In a motorised toy, this worm turns the wheel that starts the slow lifting drive. It must also hold the lifted load when the motor stops, without a brake.

The wheel has 30 straight teeth, module 0.5, 20°, 2 mm wide, in acetal. Its axis crosses the worm's at 10.6 mm. One turn of the worm must move it by one tooth.

The worm sits on a 2 mm steel wire shaft turning at 1,440 rpm. Near one end of its seat the wire has a raised knurl, 2.025 mm across and 2.5 mm long; the rest is plain. Two fixed bearing ribs, 9.4 mm apart, stand at its ends and take its thrust.

At motor stall the shaft carries 6.5 mN m. Greased, indoor use; 200,000 a year.

One tooth per turn makes it single start, with a lead of π × 0.5 = 1.57 mm. The 15 mm wheel and the 10.6 mm centres leave 6 mm for the worm's pitch diameter, with 0.1 mm of slack. The lead angle is then 4.8°, shallow enough that the wheel should not turn the worm back.

At stall the thrust is 2π × 6.5/1.57 = 26 N before friction, and at running speed the thread slides at about 0.45 m/s. Brass stands that and carries heat away from the acetal teeth. It also turns cleanly, so thread, bore and ends come from one chucking of bar.

The worm is 9 mm long and 7 mm over the thread. It has 0.2 mm to each rib, so either rib can take the thrust. The 2.01 mm bore slides along the plain wire and tightens only on the knurl.

The model, in build123d:

```python
"""Worm. Single start, right hand; the groove passes +x at the worm's middle."""

import math
from build123d import *

FINE = 0.5
WORM_D = 6
WORM_L = 9
WORM_BORE = 2.01
WORM_LEAD = math.pi * FINE
WORM_GROOVE = (WORM_LEAD / 2 + 0.05 - 2.5 * FINE * math.tan(math.radians(20)), WORM_D / 2 - 1.25 * FINE)  # the root's width and radius

width, root = WORM_GROOVE
tip = WORM_D / 2 + FINE + 0.1
mouth = width / 2 + (tip - root) * math.tan(math.radians(20))
section = Face(Wire.make_polygon([(root, 0, -width / 2), (tip, 0, -mouth), (tip, 0, mouth), (root, 0, width / 2)]))
turn = Solid.sweep(section, Edge.make_helix(WORM_LEAD, WORM_LEAD, WORM_D / 2), is_frenet=True)
with BuildPart() as worm:
    Cylinder(WORM_D / 2 + FINE, WORM_L, rotation=(0, 0, 90))
    for k in range(-4, 4):
        add(Pos(0, 0, k * WORM_LEAD) * turn, mode=Mode.SUBTRACT)
    Hole(WORM_BORE / 2)

result = worm.part
```
